The two front wheels of a self-driving hospital machine hang on a beam that rocks about a lengthwise 20 mm pin, 90 mm above the floor; this part joins the frame's sides at the front and holds the pin's front end against 1.9 kN upward. Measured from the pin's axis, the side members' inner faces stand 236 mm to each side and offer a joint only between 60 and 80 mm up, the rocking beam's bush turns 0.2 mm behind the part, and a second wall 124 mm behind holds the pin's other end. On the front, a proximity sensor needs two M4 threads 72 mm apart, 35 mm up, and a ledge for the covers, 400 mm wide and 8 mm thick, joins between 16 and 24 mm below the axis; the floor is wet-mopped, and 150 are needed a year.

The part is a beam 472 mm long with a load in its middle, so a flat plate on edge does the job: S235, 8 mm thick and 126 mm high, laser-cut and welded in.

The load gives 1,900 × 472 / 4 = 224 N m. Through the pin's hole that is about 12 MPa. At the ends only some 20 mm of height meets the side members; 950 N over 20 × 8 mm is 6 MPa in shear, so the short joints suffice.

Welding moves the plate. The pin's hole is therefore reamed afterwards, in line with the rear wall's, to 19.98 mm for a press fit. The pin bears on 20 × 8 mm with 12 MPa.

Eight millimetres also gives the sensor's M4 screws nearly two diameters of thread without nuts. The front stays flat for sensor and ledge. Powder coating with the frame keeps the mop water off.

CAD program (CadQuery, mm):

```python
"""Nose plate. z is measured from the floor, so the pin's axis lies at y = 0, z = 90; x runs to the rear, and the plate's front is at x = 552."""

import cadquery as cq

WHEEL_R = 90

TIGHT = 0.02                      # interference of the pressed pin

FRAME_Y = (236, 248)              # side plates
FLOOR_Z = (32, 44)
FRAME_X = (552, 1240)
NOSE_WALL = (FRAME_X[0], 560)
ARCH_TOP = 185
ROCKER_PIN = (20, 140)
RADAR_EARS = [(-36, 0), (36, 0)]
RADAR_Z = 125
RADAR_THREAD = 4

bottom, top = FLOOR_Z[1], ARCH_TOP - 15

result = (
    cq.Workplane("YZ", origin=(NOSE_WALL[0], 0, 0))
    .moveTo(0, (bottom + top) / 2)
    .rect(2 * FRAME_Y[0], top - bottom)
    .moveTo(0, WHEEL_R)
    .circle((ROCKER_PIN[0] - TIGHT) / 2)
    .pushPoints([(x, RADAR_Z + y) for x, y in RADAR_EARS])
    .circle(RADAR_THREAD / 2)
    .extrude(NOSE_WALL[1] - NOSE_WALL[0])
)
```
